- 600 a year, two per motor.
- It anchors a lifting lug inside a slot in the motor's aluminium jacket. The slot is open at its end.
- Depths from the jacket's outer face: lips 5 thick with a 10 wide mouth; behind them a slot 15 wide, straight to 11, then a half round of radius 7.5.
- The lug is a 6 mm plate on that face, held by two countersunk M8 x 30 screws, 80 apart on the slot's middle line. Their tips must pass on into the slot's floor.
- Worst load: 9.5 kN outward on each screw, with slings at 45°.
- Dry, indoors, up to about 100 °C.

Two loose nuts would each press on a few millimetres of soft lip. One bar with both threads spreads the pull and keeps the screws 80 mm apart while the lug is fitted.

Bright flat C45, 14 x 8, is a stock size, so the part is only sawn to 104 mm, drilled and tapped. At 14 wide it slides in the 15 mm slot and overlaps each lip by 2 mm. Two screws pull 19 kN together, and 19,000 / (2 × 2 × 104) gives 46 MPa on the lips on average.

Thickness is limited by the round floor: a bar 14 wide touches it at about 8.7 mm. The 8 mm chosen clears it and gives the M8 threads one diameter of engagement. The holes go right through, so the screw tips can reach the floor.

CAD program (CadQuery, mm):

```python
"""Lug bar. Lies along x in a round slot of the jacket, flat against both lips at z = 0, and takes both screws of a lug."""

import cadquery as cq

LUG_SCREWS = 80
LUG_BAR = (104, 14, 8)

result = (
    cq.Workplane("XY")
    .box(*LUG_BAR, centered=(True, True, False))
    .translate((0, 0, -LUG_BAR[2]))
    .faces(">Z")
    .workplane(origin=(0, 0, 0))
    .pushPoints([(s * LUG_SCREWS / 2, 0) for s in (1, -1)])
    .hole(2 * 4)
)
```
